Under a slewing ring hangs the plate that carries a magnet gripper round. Origin on the turning axis.

The ring's inner race sits on top: 290 mm outside diameter, twelve M10 threads 20 mm deep on a 258 mm circle. It reaches 10 mm lower than the fixed outer ring, which is 350 mm across and must not touch the plate. The plate has to centre the inner race. Through the middle passes a fixed slip ring housing, 100 mm across, which must not touch. Below, four 55 mm steel posts hang at x ±60, y ±60. A sheet guard 394 mm inside fits round the rim, and a 10 mm thick home flag stands on top at radius 184 to 194.

It carries 5.5 kN hanging, 1.9 kN m tilting and 850 N m turning, in scale dust. Make it for 40 a year.

A 20 mm S355 disc of 394 mm, laser cut, fills the guard and gives the home flag its footing outside the ring.

A recess 290 mm wide and 2 mm deep centres the race, so the screws only clamp. The 18 mm left under the race lets an M10 × 35 screw reach 17 mm into the ring. The worst screw pulls 5500 / 12 + 4 × 1900 / (12 × 0.258) = 2.9 kN, so twelve M10 have ample reserve.

The 104 mm bore clears the slip ring housing by 2 mm all round and still leaves 5 mm of plate inside the posts. Welding the posts distorts the disc, so the ring's seat is ground and the holes drilled afterwards. Four 6.6 mm holes hold it down for milling.

The model, in CadQuery:

```python
"""Turntable."""

import math
import cadquery as cq


def circle(radius, count, start=0):
    turns = [math.radians(start + 360 * k / count) for k in range(count)]
    return [(radius * math.cos(a), radius * math.sin(a)) for a in turns]


CLEAR = {4: 4.5, 5: 5.5, 6: 6.6, 8: 9, 10: 11, 12: 13.5, 16: 17.5, 20: 22}
PLATE = 20
HOLD_DOWN = 6.6  # holes by which plates are screwed to the mill's table
RING_RACE = 290
RING_SEAT = 2
INNER_BOLTS = circle(129, 12)
TABLE_HOLD = circle(180, 4, 45)
TABLE_D = 394
TABLE_BORE = 104

result = (
    cq.Workplane("XY")
    .circle(TABLE_D / 2)
    .extrude(PLATE)
    .faces(">Z")
    .workplane(origin=(0, 0, PLATE))
    .cboreHole(TABLE_BORE, RING_RACE, RING_SEAT)
    .pushPoints(INNER_BOLTS)
    .hole(CLEAR[10])
    .pushPoints(TABLE_HOLD)
    .hole(HOLD_DOWN)
)
```
